This part ties a hand-operated hold-down clamp to a machine table. Datum: the table face, the clamp's centreline and the middle of the front wall tabs.

Two upright walls, 2.66 mm thick, stand with their middles 8.25 mm either side of the centreline. Each has two tabs 14 mm long, the second 29 mm behind the first. The joint must be permanent, with nothing below the table face.

The part takes four M6 or 1/4 inch screws on either of two patterns: 25.4 mm along by 38 across, or 20.3 by 41.6. The arm's foot swings down ahead of it, so stay within 15 mm forward of the datum.

Clamping lifts the front: up to 3.4 kN at each front tab and, at each front screw, 2.9 kN on the first pattern or 4.0 kN on the second. Expect chips and oil. We need 100,000 a year.

The screws sit well outside the walls, so the plate works in bending: 2.9 kN × 10.75 mm = 31 Nm at each front screw of the 25.4 × 38 pattern. On the other pattern it is 4.0 kN × 12.55 mm = 50 Nm, and full force there is to be tested. I use 2.66 mm C45, stamped, hardened and nickel plated. At 31 Nm it comes near yield by the screw holes, which I accept for a flat, light part.

The 25.4 × 38 pattern gets slots 6.5 mm wide and 11 long across the clamp. The other pattern gets round 6.5 mm holes. Along each side, 6.2 mm of metal separates the front hole from the slots before and behind it. Between the rear slot and the rear hole only 1.1 mm is left, a weak spot that comes from fitting both patterns into a short plate.

Each tab enters a round-ended opening of 15.5 × 3.2 mm, chamfered 1.3 mm underneath. The tab is spread into that chamfer and ends level with the table face.

The plate is 55 mm wide and 53.5 long, narrowing at the rear. An 8 mm hole lies between the walls.

The model, in FreeCAD:

```python
"""Base. +X is forward and Z = 0 is the table face; X = 0 lies 11 mm ahead of the middle of the front wall tabs."""

import math

import FreeCAD as App
import Part
from FreeCAD import Vector

SHEET = 2.66
RIGHT, LEFT = -1, 1  # sign of Y
BASE_FRONT, BASE_REAR, BASE_HALF = 1.5, -52, 27.5
FIXING_D, SLOT_PITCH, SLOT_X, SLOT_Y, SLOT_L = 6.5, 25.4, -5, 18.7, 11
HOLE_PITCH, HOLE_X, HOLE_Y = 20.3, -17.7, 20.8
CENTRE_D, CENTRE_X = 8, -10.5  # hole between the walls
TAB_XS = (-11, -40)
MORTISE_L = 15.5
MORTISE_W = 3.2
MORTISE_CHAMFER = 1.3
WALL_Y = 8.25


def both_sides(half):
    """The corners of a symmetric outline from those on its positive side."""
    return half + [(-a, b, r) for a, b, r in reversed(half)]


BASE_OUTLINE = [(x, y, r) for y, x, r in both_sides([(BASE_HALF, BASE_FRONT, 5), (BASE_HALF, -41.2, 9), (12, BASE_REAR, 3)])]


def outline(corners):
    """A face from corners (x, y, radius)."""
    points = [Vector(x, y, 0) for x, y, radius in corners]
    arcs = []
    for i, (x, y, radius) in enumerate(corners):
        corner = points[i]
        to_previous = (points[i - 1] - corner).normalize()
        to_next = (points[(i + 1) % len(points)] - corner).normalize()
        inward = (to_previous + to_next).normalize()
        half_angle = to_previous.getAngle(to_next) / 2
        setback = radius / math.tan(half_angle)
        start = corner + to_previous * setback
        middle = corner + inward * (radius / math.sin(half_angle) - radius)
        end = corner + to_next * setback
        arcs.append((start, middle, end))
    edges = []
    for i, (start, middle, end) in enumerate(arcs):
        edges.append(Part.Arc(start, middle, end).toShape())
        edges.append(Part.LineSegment(end, arcs[(i + 1) % len(arcs)][0]).toShape())
    return Part.Face(Part.Wire(edges))


def slot(length, width):
    """A slot through the sheet, along X and centred on the origin."""
    r = width / 2
    c = length / 2 - r
    wire = Part.Wire([
        Part.LineSegment(Vector(-c, -r, 0), Vector(c, -r, 0)).toShape(),
        Part.Arc(Vector(c, -r, 0), Vector(c + r, 0, 0), Vector(c, r, 0)).toShape(),
        Part.LineSegment(Vector(c, r, 0), Vector(-c, r, 0)).toShape(),
        Part.Arc(Vector(-c, r, 0), Vector(-c - r, 0, 0), Vector(-c, -r, 0)).toShape(),
    ])
    return Part.Face(wire).extrude(Vector(0, 0, SHEET))


SLOTS = [(SLOT_X - k * SLOT_PITCH, side * SLOT_Y) for k in (0, 1) for side in (RIGHT, LEFT)]
HOLES = [(HOLE_X - k * HOLE_PITCH, side * HOLE_Y) for k in (0, 1) for side in (RIGHT, LEFT)]
MORTISES = [(x, side * WALL_Y) for x in TAB_XS for side in (RIGHT, LEFT)]

base = outline(BASE_OUTLINE).extrude(Vector(0, 0, SHEET))

fixing_slot = slot(SLOT_L, FIXING_D).rotated(Vector(0, 0, 0), Vector(0, 0, 1), 90)
mortise = slot(MORTISE_L, MORTISE_W)
cutters = [fixing_slot.translated(Vector(x, y, 0)) for x, y in SLOTS]
cutters += [Part.makeCylinder(FIXING_D / 2, SHEET, Vector(x, y, 0)) for x, y in HOLES]
cutters.append(Part.makeCylinder(CENTRE_D / 2, SHEET, Vector(CENTRE_X, 0, 0)))
cutters += [mortise.translated(Vector(x, y, 0)) for x, y in MORTISES]
base = base.cut(cutters)

# the mortises are chamfered underneath
mortise_edges = [
    e for e in base.Edges
    if e.BoundBox.ZMax < SHEET / 2
    and abs(abs(e.CenterOfMass.y) - WALL_Y) < MORTISE_W / 2 + 0.01
]
result = base.makeChamfer(MORTISE_CHAMFER, mortise_edges)
Part.show(result)
```
